This part joins a studio microphone's shock mount to its stand and lets it tilt. Dimensions are from the pivot's centre.

- The mount ends in a flat tongue, 8.5 mm thick and rounded to a 10 mm radius about the pivot. A fibre washer, 19 outside, 9.2 bore and 1 thick, is glued on each side.
- An M6 x 30 hexagon bolt (10 across flats) runs through the pivot. A hand knob on its far end pulls 800 N with about 1 N·m. The bolt must not turn, and needs at least 11 mm free beyond the part.
- The joint must hold 1.3 N·m.
- The tongue's arm swings over the top, to at least 30 degrees below level on both sides. With the arm level, its top is 5.8 mm above the pivot's centre. Its underside is 8 mm below the centre at 5 mm from the pivot, and slopes up to 3.7 mm below at 22 mm.
- Below, on an axis square to the pivot, sits a knurled brass bush with a 5/8"-27 thread, 18.5 outside and 12 long.
- 20,000 a year, for indoor use.

The bolt has to squeeze the washers, so the top is a fork whose cheeks can bend. The slot is 10.5 mm wide at its foot and about 10.75 at the pivot, against 10.5 of tongue and washers. Each cheek, about 3.4 thick, therefore moves only 0.13 mm before it grips. Then 800 N × 0.3 × 7 mm × 2 faces holds 3.4 N·m.

I mould it in PA6-GF30 round the brass bush, which leaves 2.75 mm of wall outside the metal in a 24 mm barrel. One slide carries the bush and another forms the fork, whose draft and flared mouth also lead the washers in. Between the slot and the stud's cavity stays a 3 mm floor.

A collar on one cheek has a hexagon 3 mm deep. Six small ribs in it crush as the bolt's head is pressed in, so the head can't turn and no second tool is needed. The slot runs 13.5 mm below the pivot to let the arm swing down.

CAD program (FreeCAD, mm):

```python
"""Stand socket. The pivot is the X axis; the bolt bends the fork's cheeks onto the friction washers."""

import math

import FreeCAD as App
import Part
from FreeCAD import Vector

LUG_R = 10
TONGUE_T = 8.5
CHEEK_T = 3.5
BOLT_HOLE = 6.5
FRICTION_T = 1
FORK_GAP = TONGUE_T + 2 * FRICTION_T
FORK_X = FORK_GAP / 2 + CHEEK_T
SOCKET_D, SOCKET_L, FORK_DEPTH, INSERT_D, INSERT_L = 24, 32, 13.5, 18.5, 12
HEX_AF = 10
HEX_DEPTH = 3

ORIGIN = Vector(0, 0, 0)
X_AXIS = Vector(1, 0, 0)
Z_AXIS = Vector(0, 0, 1)


def turned(*points):
    """Revolves an outline of (radius, height) about Z."""
    outline = [Vector(radius, 0, z) for radius, z in points]
    face = Part.Face(Part.makePolygon(outline + outline[:1]))
    # at 45 degrees the seam stays clear of the narrow ledges around the lug
    return face.revolve(ORIGIN, Z_AXIS, 360).rotated(ORIGIN, Z_AXIS, 45)


def lug_outline(x):
    """The lug's section at x; its sides draw in by 1.5 degrees towards both ends."""
    inset = abs(x) * math.tan(math.radians(1.5))
    lug_r, foot = LUG_R - inset, 7.5 - inset
    start = Vector(x, -0.99 * lug_r, -0.14 * lug_r)
    end = Vector(x, 0.99 * lug_r, -0.14 * lug_r)
    arc = Part.Arc(start, Vector(x, 0, lug_r), end).toShape()
    sides = Part.makePolygon([end, Vector(x, foot, roof - 1.5), Vector(x, -foot, roof - 1.5), start])
    return Part.Wire([arc] + sides.Edges)


def fork_slot():
    """Its draft and its flared mouth lead the washers in."""
    foot = FORK_GAP / 2
    half = [(foot, -FORK_DEPTH), (foot + 0.2, LUG_R - 2), (foot + 0.9, LUG_R + 0.5), (foot + 1.2, 4 * LUG_R)]
    outline = [Vector(x, -(LUG_R + 2), z) for x, z in half + [(-x, z) for x, z in half[::-1]]]
    slot = Part.Face(Part.makePolygon(outline + outline[:1])).extrude(Vector(0, 2 * (LUG_R + 2), 0))
    bottom = [
        e
        for e in slot.Edges
        if e.BoundBox.YLength > LUG_R and all(abs(v.Z + FORK_DEPTH) < 1e-6 for v in e.Vertexes)
    ]
    return slot.makeFillet(0.8, bottom)


def cheek_prism(sides, diameter):
    """A regular prism of HEX_DEPTH on the cheek, with its first corner towards +Y."""
    corners = []
    for i in range(sides):
        angle = 2 * math.pi * i / sides
        corners.append(Vector(FORK_X, diameter / 2 * math.cos(angle), diameter / 2 * math.sin(angle)))
    return Part.Face(Part.makePolygon(corners + corners[:1])).extrude(Vector(HEX_DEPTH, 0, 0))


r, seat, roof = INSERT_D / 2, INSERT_L - SOCKET_L, -FORK_DEPTH - 3
lug = Part.makeLoft([lug_outline(x) for x in (-FORK_X, 0, FORK_X)], True, True)
socket = (
    lug
    .fuse(turned((0, -SOCKET_L), (SOCKET_D / 2, -SOCKET_L), (SOCKET_D / 2, roof - 1), (SOCKET_D / 2 - 3, roof + 2), (0, roof + 2.5)))
    .cut(turned((0, -SOCKET_L), (r, -SOCKET_L), (r, seat), (r - 1.9, seat), (r - 2, roof - 1), (r - 3, roof), (0, roof)))
    .cut(fork_slot())
)

# the bolt's head is pressed into this collar
collar = Part.makeCone(
    LUG_R - 2, LUG_R - 2 - HEX_DEPTH * math.tan(math.radians(3)), HEX_DEPTH, Vector(FORK_X, 0, 0), X_AXIS
)
# crush ribs, with a ridge that gives
rib = cheek_prism(4, 2 * 0.5).translated(Vector(0, HEX_AF / 2 + 0.3, 0))
ribs = [rib.rotated(ORIGIN, X_AXIS, 30 + 60 * i) for i in range(6)]
pocket = cheek_prism(6, (HEX_AF + 2 * 0.1) / math.cos(math.pi / 6)).cut(ribs)
socket = socket.fuse(collar).cut(pocket)

for side in (1, -1):
    bore = Part.makeCone(BOLT_HOLE / 2 - 0.05, BOLT_HOLE / 2 + 0.05, FORK_X, ORIGIN, Vector(side, 0, 0))
    socket = socket.cut(bore)

result = socket
Part.show(result)
```
